A six-core cable, 5 mm thick, leaves the dry hull of a swimming robot through a lid on its back and loops over to the moving tail. Design the fitting that takes it through.
1. Lid: 8 mm thick at the seat, with a 10.2 mm hole.
2. The seat is the floor of a pocket, 19.6 mm round and 17.6 across two flats. An O-ring 10 × 2 lies in a recess 1.5 deep round the hole.
3. Inside the lid there is room for the M10 × 1 thin nut, 5 mm thick, that the robot's other ports use.
4. No water may pass along the cable at 3 m depth, in fresh or chlorinated water.
5. The cable bends with every tail beat, and must not bend at the edge of the seal.
6. Ten a year.

Two leak paths have to be closed: round the fitting and along the cable. The O-ring closes the first under a flat head, 19 mm across and 4 thick. For the second, the cable is potted in a bore of 6.8 mm, which leaves 0.9 mm of resin all round it over the lower 26 of the bore's 36 mm.

I turn the body from 6061 bar and anodise it. At ten a year that needs no tooling, and thread, shoulder and bore are all round. The M10 × 1 stem is 16 mm long: 8 for the lid, 5 for the nut and 3 to spare.

Two flats, 17 mm apart, are milled on the head. They drop into the pocket's flats, so the body can't spin while the nut is tightened from inside.

Above the head a slim nose, tapering from 9.5 to 8.5 mm, holds the cable straight for another 16 mm. The bending then starts well away from the O-ring. Resin up to the nose's mouth would still put the edge of the cable's seal right where the bending starts, which point 5 forbids, so the potting stops 10 mm below the mouth. A soft silicone sleeve on the cable, 5 mm inside and 6.5 outside, fills those 10 mm and reaches 50 mm beyond. The bore's edge at the mouth is rounded to 0.5 mm, so that it doesn't cut the sleeve.

I pot with the nose up and the stem's end taped shut round the cable: 0.43 ml of resin, injected through a thin needle, fills the 26 mm. Once it has set, the sleeve is slid down onto it and bedded in neutral-cure silicone. The model below is the body alone.

The part in CadQuery (millimetres):

```python
"""Penetrator."""

import cadquery as cq

LEAD_IN = 0.5
PORT_D = 10
PENETRATOR_HEAD = (19, 4)
PENETRATOR_NOSE = (9.5, 8, 16)
PENETRATOR_L = 16
PENETRATOR_FLATS = 17
PENETRATOR_BORE = 6.8  # resin fills the lower 26 mm, the cable's soft sleeve the last 10
PENETRATOR_MOUTH = 0.5  # rounds the bore's edge where the sleeved cable bends


def threaded_stem(d, pitch, length):
    """The outline of a stem that points down from a shoulder at z = 0, with its thread's chamfer; radius, height."""
    return [(d / 2 - 0.7 * pitch, -length), (d / 2, 0.7 * pitch - length), (d / 2, 0)]


def slotted_head(head):
    return [(head[0] / 2, 0), (head[0] / 2, head[1] - LEAD_IN), (head[0] / 2 - LEAD_IN, head[1])]


PENETRATOR_TOP = [*slotted_head(PENETRATOR_HEAD), (PENETRATOR_NOSE[0] / 2, PENETRATOR_HEAD[1]), (PENETRATOR_NOSE[1] / 2 + LEAD_IN / 2, PENETRATOR_HEAD[1] + PENETRATOR_NOSE[2])]

body = (
    cq.Workplane("XZ")
    .polyline([(PENETRATOR_BORE / 2, -PENETRATOR_L), *threaded_stem(PORT_D, 1, PENETRATOR_L), *PENETRATOR_TOP, (PENETRATOR_BORE / 2, PENETRATOR_TOP[-1][1])])
    .close()
    .revolve(360, (0, 0, 0), (0, 1, 0))
    .faces(">Z")
    .edges(cq.selectors.RadiusNthSelector(0))
    .fillet(PENETRATOR_MOUTH)
    .intersect(cq.Workplane("XY").box(PENETRATOR_FLATS, 2 * PENETRATOR_FLATS, 4 * PENETRATOR_L))
)

result = body
```
